A leg exerciser has a hip arm that staff slide from one side of the machine to the other. This part is what it slides on.

It spans two aluminium blocks, each 12 mm thick, with inner faces 288 mm apart. A 28 mm wide slider travels between them; blocks and slider can be cut to suit your section. Measured from the rail's axis, the arm's underside must land on it 7 mm up, where a hand knob presses it down. The slider ends 12 mm below the axis, and dowels leave 11 mm free to each side.

In use, dowels at either end take the hip's load. While the arm is being moved, allow for a hand leaning 50 N on it, 240 mm from the axis. The surface is wiped with disinfectant and has no grease. 600 a year.

The hand's 50 N at 240 mm is a twist of 12 N m about the rail. On a round bar the arm would swing down as soon as the knob is slack, so the section is square: 14 mm, with its top face at the 7 mm that the arm needs and 2 mm corner radii.

Bright square bar in 304 stainless comes to that size and stands disinfectant without plating, so the work is a saw cut, rounding the long edges and a tapped hole in each end. The bar is 304 mm long, which lets each end sit 8 mm deep in its block and leaves 4 mm of block behind it. An M4 thread, 14 mm deep, takes a screw through that floor and draws the block onto the bar. The square pockets, not the screws, stop it turning.

The part in CadQuery (millimetres):

```python
"""Rail."""

import cadquery as cq

PITCH = {2: 0.4, 3: 0.5, 4: 0.7, 5: 0.8, 6: 1, 8: 1.25, 12: 1.75}  # ISO metric coarse

M4_TAP = 14
RAIL_W = 14
RAIL_R = 2
RAIL_SEAT = 8
BLOCK_Y = 144
RAIL_L = 2 * (BLOCK_Y + RAIL_SEAT)


def tapped(body, face, d, depth):
    """A blind tapped hole, drilled three pitches deeper."""
    body = body.faces(face).workplane(origin=(0, 0, 0)).hole(d, depth)
    return (
        body.faces(face)
        .workplane(origin=(0, 0, 0))
        .hole(round(d - PITCH[d], 1), depth + 3 * PITCH[d])
    )


rail = (
    cq.Workplane("XY")
    .rect(RAIL_W, RAIL_W)
    .extrude(RAIL_L)
    .edges("|Z")
    .fillet(RAIL_R)
)
for end in (">Z", "<Z"):
    rail = tapped(rail, end, 4, M4_TAP)

result = rail
```
